At the very end of a glaze-spraying robot, the rotating tool flange comes out of a reducer, and the gap round it must be closed and must hold a seal. Take the front face of the reducer's fixed flange as zero. That flange is 95 mm across and 8 mm thick, with twelve holes for M3 screws on an 84 mm circle; behind it a housing has matching threads. In front, the reducer's fixed body is 74 mm across up to 7 mm. The tool flange, 63 mm across, starts at 11 mm, and tools up to 90 mm wide turn from 27 mm onward. The seal measures 63 × 75 × 7 mm. The cap also needs a fixed mark, 3 mm wide, for setting the tool's zero: a gauge blade joins it to a like groove in the tool flange, which at zero points midway between two of the screws. Wet glaze hits it all day. 300 a year.

This is a ring that fits over the reducer, holds a seal and is pulled down by the screws that are there anyway. It is turned from 6061-T6 tube, which is light at the end of the arm, and painted against the glaze.

It is 95 mm across, flush with the reducer, and 19 mm high, which leaves 8 mm to the turning tool. Its 74 mm bore centres on the reducer's body. Liquid gasket on its rear face closes the joint with the reducer's flange, or glaze would creep in past the screws and behind the seal. The seal sits in a 75 mm seat at the front, against a thin lip that is open to 66 mm and so clears the tool flange by 1.5 mm.

Twelve M3 screws go through cap and reducer into the housing behind. Their heads lie in seats 4 mm deep, so nothing stands proud. The seats leave 1.5 mm of wall to the seal, enough for a static ring. A groove 3 mm wide and 2 mm deep in the front face is the zero mark.

The part in build123d (millimetres):

```python
"""Wrist cap. z runs forward from the wrist's centre; the front face of the reducer's fixed flange, the brief's zero, is at z = 103."""

import math
from dataclasses import dataclass
from build123d import *

WRIST_L = 130


@dataclass(frozen=True)
class StrainWave:
    """A hollow strain wave unit; z runs from the seat of its flange toward the output."""
    od: float
    flange: float
    pcd: float
    hole: float
    body: float
    depth: float
    out_z: float
    in_z: float
    bore: float
    shaft: float
    out_d: float
    out_pcd: float
    out_n: int
    out_m: float
    in_d: float
    in_pcd: float
    in_m: float


SIZE_20 = StrainWave(95, 8, 84, 3.5, 74, 25.5, 19, -31.5, 21, 26, 62, 46, 8, 4, 34, 27.5, 3)
NOSE_SEAT = 95
CAP_TOP = 122
FLANGE_MARK_TURN = 15
TOOL_D = 63
GROOVE_MARK = (3, 2)  # width and depth; a gauge blade in this groove and the tool flange's sets the tool's zero
FIT = 0.03
PITCH = {3: 0.5, 4: 0.7, 5: 0.8, 6: 1, 8: 1.25, 10: 1.5, 12: 1.75, 16: 2}
CLEAR = {3: 3.4, 4: 4.5, 5: 5.5, 6: 6.6, 8: 9, 10: 11, 12: 13.5, 16: 18}
LEAD_IN = 0.5


def sin(degrees):
    return math.sin(math.radians(degrees))


def cos(degrees):
    return math.cos(math.radians(degrees))


def ring(pcd, count, start=0, about=(0, 0)):
    return [(about[0] + pcd / 2 * cos(start + 360 * k / count), about[1] + pcd / 2 * sin(start + 360 * k / count)) for k in range(count)]


def facing(way, at):
    """The plane through a point that looks along an axis of the piece."""
    x_dir, z_dir = {"+Z": ((1, 0, 0), (0, 0, 1)), "-Z": ((1, 0, 0), (0, 0, -1)), "+Y": ((1, 0, 0), (0, 1, 0)),
                    "-Y": ((1, 0, 0), (0, -1, 0)), "+X": ((0, 1, 0), (1, 0, 0)), "-X": ((0, 1, 0), (-1, 0, 0))}[way]
    return Plane(origin=at, x_dir=x_dir, z_dir=z_dir)


def level(z):
    return facing("+Z", (0, 0, z))


def outline(corners):
    """A polygon; a third number rounds that corner."""
    clockwise = sum(a[0] * b[1] - a[1] * b[0] for a, b in zip(corners, [*corners[1:], corners[0]])) < 0
    with BuildSketch() as sketch:
        Polygon(*[c[:2] for c in corners[::-1 if clockwise else 1]], align=None)
        for c in corners:
            if len(c) > 2:
                fillet(sketch.vertices().sort_by_distance((c[0], c[1], 0))[0], c[2])
    return sketch.sketch


def stadium(length, r):
    with BuildSketch() as sketch:
        with Locations((length / 2, 0)):
            SlotCenterToCenter(length, 2 * r)
    return sketch.sketch


def pad(sketch, plane, height, draft=0, edge=0, mode=Mode.ADD):
    """Extrudes a sketch from a plane, with draft and a rounded far edge; a negative height goes the other way."""
    solid = Solid.extrude_taper(sketch.face(), (0, 0, abs(height)), draft) if draft else Solid.extrude(sketch.face(), (0, 0, abs(height)))
    if edge:
        solid = solid.fillet(edge, solid.faces().sort_by(Axis.Z)[-1].edges())
    solid = (solid.mirror(Plane.XY) if height < 0 else solid).moved(plane.location)
    return solid if mode == Mode.PRIVATE else add(solid, mode=mode)


def turned(profile, plane=Plane.XY, mode=Mode.ADD):
    """Revolves a profile of (radius, height) corners about the plane's normal."""
    solid = Solid.revolve(outline(profile).face().moved(Plane.XZ.location), 360, Axis.Z).moved(plane.location)
    return solid if mode == Mode.PRIVATE else add(solid, mode=mode)


def broken(profile, size=LEAD_IN):
    """The same profile with a chamfer on each corner that is marked "c"."""
    out = []
    for before, here, after in zip(profile[-1:] + profile[:-1], profile, profile[1:] + profile[:1]):
        if here[2:] == ("c",):
            for other in (before, after):
                run = math.dist(here[:2], other[:2])
                out.append((here[0] + (other[0] - here[0]) * size / run, here[1] + (other[1] - here[1]) * size / run))
        else:
            out.append(here)
    return out


@dataclass
class Holes:
    """Holes that go into a face. kind: clear (through), drill, ream, tap, tap through, seat (flat floor), bore (a seat that fits, with a lead-in)."""
    on: Plane
    spots: list
    d: float
    depth: float
    kind: str = "clear"
    above: float = 0  # metal over the face that is cleared as well
    pitch: float = 0
    inner: float = 0  # a seat that is a ring keeps this diameter standing

    def __post_init__(self):
        if self.kind.startswith("tap") and not self.pitch:
            self.pitch = PITCH[self.d]

    @property
    def drill(self):
        return {"tap": round((self.d - self.pitch) * 20) / 20, "ream": self.d - 0.25}.get(self.kind.split()[0], self.d)

    @property
    def drilled(self):
        return self.depth + {"tap": 3 * self.pitch, "ream": 2}.get(self.kind, 0)

    def cut(self, stock=0):
        r, core, low = self.d / 2 - stock, self.drill / 2, stock - self.depth
        profile = [(r, self.above + stock), (r, low)]
        if self.kind == "bore" and not stock:
            profile = [(r + LEAD_IN, 0), (r, -LEAD_IN), (r, low)]
        if self.kind in ("tap", "ream"):
            profile += [(core, low), (core, -self.drilled)]
        tip = -self.drilled - 0.6 * core if self.kind in ("tap", "ream", "drill") else low
        tool = turned([(self.inner / 2, profile[0][1]), *profile, (self.inner / 2, tip)], mode=Mode.PRIVATE)
        add([tool.moved(place) for place in self.places()], mode=Mode.SUBTRACT)

    def places(self, lift=0):
        return [self.on.location * Pos(x, y, lift) for x, y in self.spots]

    def threads(self):
        return [{"male": False, "d": self.d, "pitch": self.pitch, "from": tuple(a.position), "to": tuple(b.position)} for a, b in zip(self.places(), self.places(-self.depth))]


@dataclass
class Groove:
    """A zero mark, from the plane's origin along its x."""
    on: Plane
    length: float

    def cut(self):
        width, depth = GROOVE_MARK
        pad(stadium(self.length, width / 2), self.on.offset(-depth), depth + 1, mode=Mode.SUBTRACT)


def cut(patterns, stock=0):
    for pattern in patterns.values():
        pattern.cut(stock)


CAP_FROM = NOSE_SEAT + SIZE_20.flange
TOOL_FROM = NOSE_SEAT + SIZE_20.out_z
TOOL_SEAL = (TOOL_D, 75, 7)
WRIST_CAP = broken([(SIZE_20.body / 2 + FIT / 2, CAP_FROM, "c"), (SIZE_20.od / 2, CAP_FROM, "c"), (SIZE_20.od / 2, CAP_TOP, 2), (TOOL_SEAL[1] / 2, CAP_TOP, "c"), (TOOL_SEAL[1] / 2, CAP_TOP - TOOL_SEAL[2]),
                    (33, CAP_TOP - TOOL_SEAL[2]), (33, TOOL_FROM - 0.8), (SIZE_20.body / 2 + FIT / 2, TOOL_FROM - 0.8)])
CAP_HOLES = {"head seats": Holes(level(CAP_TOP), ring(SIZE_20.pcd, 12), 6, 4, "seat"), "screws": Holes(level(CAP_TOP - 4), ring(SIZE_20.pcd, 12), CLEAR[3], CAP_TOP - 4 - CAP_FROM)}
CAP_MARK, TOOL_MARK = (Groove(Plane(Rot(0, 0, FLANGE_MARK_TURN) * Pos(r, 0, z)), length) for r, z, length in ((41, CAP_TOP, 8), (29.5, WRIST_L, 3)))
profile = WRIST_CAP
holes = CAP_HOLES
mark = CAP_MARK

with BuildPart() as piece:
    turned(profile)
    cut(holes or {})
    if mark:
        mark.cut()

result = piece.part
```
